This disc links magnets, brake and sun gear in a hub motor. It turns at 375 rpm with up to 17 N m; the brake holds 12 N m. Positions in mm along the axle, from the tyre's middle:

- Sun gear: knurled stub, 26 diameter, pressed in from −18 to −8.5.
- Two bearings, 37 outside: −5 to 17, then a retaining ring.
- Magnet ring: bore 140, seat at −7, six M3 on a 145 circle, screwed from the minus side.
- Brake spring: seat at −5, three M4 on a 64 circle; between them, three rivet heads, 7 across and 1.5 high.
- Grease seal: 35 mm lip, −18 to −14.
- Neighbours: brake bore 48; windings from −3; the axle's collar, 28 across, from −7.5 to −5; the stator carrier's web at 22, past the end of the bearing hub; a wall at −14 out to radius 78, and the M3 heads are 3 high.

One side is greasy, the other must stay dry. 60 a year.

Everything here has to run true to the bearings, so the disc is turned from 6061 with its main seats cut in one chucking. The loads are light: 17 N m on the 72.5 mm screw radius is 39 N for each M3.

The web is 5 mm thick, from −10 to −5, which leaves 2 mm to the windings. The magnet flange is 3 mm, so the M3 heads end at −13, 1 mm short of the wall. In the middle a boss thickens the web to 8 mm, for the M4 threads and the pockets round the rivet heads.

The bearing hub is 46 mm outside and passes the 48 mm brake bore with 1 mm all round. Its wall is 4.5 mm, and a groove behind the bearings holds their ring. The bearing seat is 36.98, a light press.

The seal runs on a 35 mm nose. Bare aluminium would wear there, so the nose still needs hard anodising.

The part in CadQuery (millimetres):

```python
"""Rotor disc."""

from math import cos, hypot, radians, sin
import cadquery as cq

CLEAR = {3: 3.4, 4: 4.5, 5: 5.5, 6: 6.6, 8: 9, 10: 11}  # clearance holes
SUN_Z = (-33, -18)
GREASE_SEAL = (42, 35, 4)
ROTOR_BEARING_Z, BEARINGS_END, ROTOR_SEAT, ROTOR_END = (-5, 10), 17, 18.49, 20.5
DISC_Z, BOSS_Z, FLANGE_Z, COLLAR_Z = (-10, -5), -13, -7, ROTOR_BEARING_Z[0] - 2.5  # the rotor disc's faces and its boss; the magnet ring's seat on it; the axle's collar
ARMATURE_R, RIVET_ANGLES, RIVET_RELIEF = 32, (0, 120, 240), [(0, 0), (4.5, 0), (4.5, -2), (0, -3.6)]  # the spring's screws and rivets alternate on one circle
ROTOR_SCREWS = 6
ROTOR_SCREW_R = 72.5
BRAKE_ANGLES = (60, 180, 300)
ROTOR_GROOVE = (19.5, BEARINGS_END - 0.1, 1.6)  # DIN 472, 37
ROTOR = [(13, SUN_Z[1], 0.5), (GREASE_SEAL[1] / 2, SUN_Z[1], 0.8), (GREASE_SEAL[1] / 2, BOSS_Z), (38, BOSS_Z, 0.5), (38, DISC_Z[0]), (76, DISC_Z[0], 0.3), (76, FLANGE_Z), (69.98, FLANGE_Z),
         (69.98, DISC_Z[1], 0.5), (23, DISC_Z[1]), (23, ROTOR_END, 0.5), (ROTOR_SEAT, ROTOR_END, 0.5), (ROTOR_SEAT, sum(ROTOR_GROOVE[1:])), (ROTOR_GROOVE[0], sum(ROTOR_GROOVE[1:])), ROTOR_GROOVE[:2],
         (ROTOR_SEAT, ROTOR_GROOVE[1]), (ROTOR_SEAT, ROTOR_BEARING_Z[0]), (17, ROTOR_BEARING_Z[0]), (17, COLLAR_Z - 1), (13, COLLAR_Z - 1)]


def polar(r, angle):
    return r * cos(radians(angle)), r * sin(radians(angle))


def circle_of(count, r, start=0):
    return [polar(r, start + k * 360 / count) for k in range(count)]


def chamfered(outline):
    """The corners of a half section, with its chamfers worked in."""
    points = []
    for before, (r, z, *size), after in zip(outline[-1:] + outline, outline, outline[1:] + outline[:1]):
        for other in (before, after) if size else ():
            step = size[0] / hypot(other[0] - r, other[1] - z)
            points.append((r + (other[0] - r) * step, z + (other[1] - z) * step))
        points += [] if size else [(r, z)]
    return points


def half_section(outline):
    return cq.Workplane("XZ").polyline(chamfered(outline)).close()


def holes(points, d):
    return cq.Workplane("XY").pushPoints(points).circle(d / 2)


relief = half_section(RIVET_RELIEF).revolve(360, (0, 0, 0), (0, 1, 0))
disc = (
    half_section(ROTOR)
    .revolve(360, (0, 0, 0), (0, 1, 0))
    .cut(holes(circle_of(ROTOR_SCREWS, ROTOR_SCREW_R), CLEAR[3]).extrude(DISC_Z[0]))
    .cut(holes([polar(ARMATURE_R, a) for a in BRAKE_ANGLES], 4).extrude(BOSS_Z))
)
for a in RIVET_ANGLES:
    disc = disc.cut(relief.translate((*polar(ARMATURE_R, a), DISC_Z[1])))

result = disc
```
